Cover one side of a robot thumb's drive, from its mid-plane outward; a matching half closes the other side. 600 a year. x runs along the swing axis from the wrist flange, r from that axis toward the thumb.

- Wrist ends at x = 54; a fixed block begins at x = 100.
- The palm's covers end in a round edge, 14.5 mm from the axis. The thumb swings 70°, and no gap there may exceed 1 mm.
- Inside: a carrier, 6 mm to this side of the mid-plane, with M2 threads at x = 107.8, r = 26.7 and x = 74.7, r = 4.1. Its hub meets the block.
- The thumb line starts at x = 113, r = 48 and leans 35° outward. Drive and carrier reach 66 mm back along it, 12 mm to its outer and 18 mm to its inner side.
- The thumb's first segment needs the front 10 mm free.
- Thin leads leave on the side away from the thumb, x = 72 to 90.

People touch it.

The gap at the palm must stay shut while the thumb turns, and only a surface round the swing axis does that. So the hood has half a drum, 28 mm across, which leaves 0.5 mm to the covers at every angle. It runs from x = 54.5 to 99.5, clear of wrist and block by 0.5 mm.

From the drum a flat blade rises over the drive, 8 mm to this side of the mid-plane. It has rounded edges for the hand that grips it, and stops short of the first segment.

PC-ABS, moulded with 1.5 mm walls, suits a shape with this many curves. The mid-plane is the parting line, and the walls have 1° of draft from it.

Two posts rest on the carrier. Each screw head sits in a well, on about 1.4 mm of plastic, so short M2 screws do even under the drum. But in the blade the well is only 0.6 mm deep, and a pan head, 1.6 mm high, would stand out 1 mm where the hand grips. Both screws therefore have a thin head, 4 mm across and 0.5 mm high, and the front one lies 0.1 mm below the blade's surface. One window clears the carrier's hub, and an 18 mm long one passes the leads.

The model, in FreeCAD:

```python
"""Thumb hood."""

import math
import FreeCAD as App
import Part
from FreeCAD import Vector

CLEAR = {2: 2.4, 2.5: 2.9, 3: 3.4, 4: 4.5, 5: 5.5, 6: 6.6, 8: 9}
CUFF_END = 54
FINGER_T = 15
ACTUATOR_W = 12
KNUCKLE_TAIL = -23.5
THUMB_KNUCKLE = (113, 48)
THUMB_SPREAD = 35
BRIDGE_X = 100
CARRIER_PALM = 18
CARRIER_HUB = 10.6
HOOD_W, HOOD_WALL, HOOD_SPOTS = 16, 1.5, [(-16.5, 14.5), (-56.6, 14)]
DRUM_D, DRUM_GAP, LEAD_WINDOW = 28, 0.5, (72, 90, 5)                # the hood's drum, its gap to the shells, and the start, end and width of its window


def polar(r, angle):
    return r * math.cos(math.radians(angle)), r * math.sin(math.radians(angle))


def tan(angle):
    return math.tan(math.radians(angle))


WELL_D = 4.8


def rounded_outline(corners, inset=0, z=0):
    """A counterclockwise polygon of (x, y, corner radius), drawn at z with its sides moved in by inset."""
    points = [Vector(x, y, z) for x, y, r in corners]
    runs = []
    for i, (x, y, r) in enumerate(corners):
        before = points[i] - points[i - 1]
        after = points[(i + 1) % len(points)] - points[i]
        n1 = Vector(before.y, -before.x, 0).normalize()
        n2 = Vector(after.y, -after.x, 0).normalize()
        miter = (n1 + n2) * (1 / (1 + n1.dot(n2)))
        if r:
            centre = points[i] - miter * r
            middle = (n1 + n2).normalize()
            runs.append([centre + n * (r - inset) for n in (n1, middle, n2)])
        else:
            runs.append([points[i] - miter * inset])
    edges = []
    for i, run in enumerate(runs):
        if len(run) == 3:
            edges.append(Part.Arc(*run).toShape())
        edges.append(Part.LineSegment(run[-1], runs[(i + 1) % len(runs)][0]).toShape())
    return Part.Wire(edges)


def drafted(corners, height, taper):
    """A block that rises from z = 0 and narrows by the taper angle."""
    return Part.makeLoft([rounded_outline(corners), rounded_outline(corners, height * tan(taper), height)], True, True)


CARRIER_FACE = BRIDGE_X - 0.1


def beside_axis(x, y):
    """A place in the thumb's own coordinates, along and beside the swing axis."""
    c, s = polar(1, THUMB_SPREAD)
    return THUMB_KNUCKLE[0] + x * c + y * s, THUMB_KNUCKLE[1] + x * s - y * c


HOOD_FRONT = App.Placement(Vector(*beside_axis(-FINGER_T / 2 - 3, 0), 0),
                           App.Rotation(Vector(0, 0, 1), Vector(*polar(-1, THUMB_SPREAD), -tan(1))))
HOOD_SCREWS = [beside_axis(*spot) for spot in HOOD_SPOTS]


def hood_body(inset):
    """Half of the hood's outer body, or with inset the room inside it."""
    rear, end, back, palm = CUFF_END + DRUM_GAP + inset, BRIDGE_X - DRUM_GAP - inset, -ACTUATOR_W - 0.7 - HOOD_WALL + inset, CARRIER_PALM + 0.5 + HOOD_WALL - inset
    crest, heel = beside_axis(KNUCKLE_TAIL, back), rear + 1.5
    height = HOOD_W / 2 - inset
    body = drafted([(heel, 0, 3), (*beside_axis(-55, palm), 3), (*beside_axis(0, palm), 3), (*beside_axis(0, back + 5), 3), (*crest, 20),
                    (heel, crest[1] - (crest[0] - heel) * tan(THUMB_SPREAD), 6 - inset)], height, 1)
    body = body.makeFillet(2.5 - inset, [e for e in body.Edges if e.BoundBox.ZMin > height - 0.1])
    drum = Part.makeCylinder(DRUM_D / 2 - inset, end - rear + 2)
    drum = drum.rotated(Vector(0, 0, 0), Vector(0, 1, 0), 90).translated(Vector(rear - 1, 0, 0))
    return body.fuse(drum.common(drum_ends(rear, end))).removeSplitter()


def drum_ends(start, end):
    return drafted([(start, -DRUM_D, 0), (end, -DRUM_D, 0), (end, DRUM_D, 0), (start, DRUM_D, 0)], DRUM_D, 1)


def hood_windows():
    """For the carrier's hub, and for the leads on the side that stays in the palm."""
    (start, end, width), face, low = LEAD_WINDOW, CARRIER_FACE + 0.4, -CARRIER_HUB - 0.4
    hub = drafted([(face - 3, low, 0), (face, low, 0), (face, low + DRUM_D, 0), (face - 10, low + DRUM_D, 0)], ACTUATOR_W / 2 + 0.2, 1)
    near, far = -DRUM_D / 2 - 2 * HOOD_WALL, -DRUM_D / 2 + 2 * HOOD_WALL
    leads = drafted([(start, near, 0), (end, near, 0), (end, far, 0), (start, far, 0)], width / 2, 5)
    return [hub, leads]


def hood_posts(d, z):
    """Drafted posts that rise from z over the hood's screws."""
    return [Part.makeCone(d / 2, d / 2 + DRUM_D / 2 * tan(1), DRUM_D / 2, Vector(*spot, z)) for spot in HOOD_SCREWS]


side = 1

hood = hood_body(0)
hood = hood.cut(hood_body(HOOD_WALL).cut(hood_posts(WELL_D + 2.4, ACTUATOR_W / 2)))
hood = hood.cut(Part.makeBox(200, 200, 200, Vector(-100, -100, -200)).transformed(HOOD_FRONT.toMatrix()))
hood = hood.cut([*hood_windows(), *hood_posts(WELL_D, HOOD_W / 2 - 0.6)])     # sinks a thin screw head, 0.5 high, in the blade
hood = hood.cut([Part.makeCylinder(CLEAR[2] / 2, 3, Vector(*spot, HOOD_W / 2 - 3)) for spot in HOOD_SCREWS])
hood = hood.removeSplitter()
if side < 0:
    hood = hood.mirror(Vector(0, 0, 0), Vector(0, 0, 1))

result = hood
Part.show(result)
```
